The drive of a vibratory bowl stands in a round sheet-steel cover. This part finishes the cover's top edge and narrows the gap under the moving bowl, so that stray discs, 8 mm across and 3 mm thick, cannot fall into the drive.

Heights are from the cover's top rim, upward positive.
- Cover: 270 mm outside, 267 mm inside. Three 4.5 mm holes, evenly spaced, lie at -10.
- A vibrating arm inside reaches a radius of 122 mm, from -2 to +18.
- The bowl's foot, 274 mm across, has its underside at +22. It moves up and down by 0.2 mm and must never touch.
- The part must lift off with the bowl removed.
- There is no load but its own weight and a hand leaning on it.
- Ten a year.

What decides the height is the disc. The band's top is at +20, which leaves a gap of 2 mm. Even with the bowl at the top of its stroke that is 2.2 mm, and a 3 mm disc cannot enter.

The bore is 250 mm, 3 mm clear of the arm's reach. Below the rim a skirt of 266.8 mm drops 18 mm into the cover and keeps the thin sheet round. Above it a flange of 288 mm rests on the rim and covers the cut edge, with a 3 mm bevel on top.

Three M4 threads in the skirt meet the cover's holes at -10. The 8.4 mm wall gives them two diameters of thread.

Acetal tube turns quickly to this section and needs no paint. If something does touch, plastic takes the knock quietly.

The part in build123d (millimetres):

```python
"""Cover band."""

import math
from build123d import *

LEAD_IN = 0.5
SHELL_D, SHELL_T, SHELL_Z, SHELL_H = 270, 1.5, 899, 171
SHELL_TURN = -142
BAND_SCREW_Z = 1060
BAND_D = 288
BAND_H = 20
X = Vector(1, 0, 0)
Z = Vector(0, 0, 1)
DOWN = (Align.CENTER, Align.CENTER, Align.MAX)


def polar(r, angle, *z):
    return (r * math.cos(math.radians(angle)), r * math.sin(math.radians(angle)), *z)


def seat(at, way=Z):
    """A place on a face, with z along its outward normal."""
    way = Vector(way)
    return Location(Plane(Vector(at), x_dir=X if abs(way.X) < 1e-9 else way.cross(Z).normalized(), z_dir=way))


def holes(d, depth, points, way=Z):
    with Locations(*[seat(p, way) for p in points]):
        Cylinder(d / 2, depth, align=DOWN, mode=Mode.SUBTRACT)


def outline(points, r=0, plane=Plane.XY):
    with BuildSketch(plane) as shape:
        Polygon(*points, align=None)
        if r:
            fillet(shape.vertices(), r)
    return shape.sketch


def turned(points, edge=LEAD_IN):
    """The half section of a round piece, as (radius, z) anticlockwise, with its square outer corners chamfered."""
    corners = []
    for before, here, after in zip([points[-1], *points], points, [*points[1:], points[0]]):
        a, b = Vector(here) - Vector(before), Vector(after) - Vector(here)
        if edge and here[0] and min(a.length, b.length) > 1.4 * edge and a.normalized().cross(b.normalized()).Z > 0.99:
            corners += [tuple(Vector(here) + way.normalized() * edge)[:2] for way in (-a, b)]
        else:
            corners.append(here)
    return outline(corners, plane=Plane.XZ)


def shell_screws(count, z, d=SHELL_D):
    return [(polar(d / 2, SHELL_TURN + 360 * k / count, z), polar(1, SHELL_TURN + 360 * k / count, 0)) for k in range(count)]


skirt = SHELL_D - 2 * SHELL_T - 0.2
with BuildPart() as band:
    revolve(turned([(125, -18), (skirt / 2, -18), (skirt / 2, 0), (BAND_D / 2, 0), (BAND_D / 2, BAND_H - 3), (BAND_D / 2 - 3, BAND_H), (125, BAND_H)], 1))
    for at, way in shell_screws(3, BAND_SCREW_Z - SHELL_Z - SHELL_H, skirt):
        holes(4, 10, [at], way)

result = band.part
```
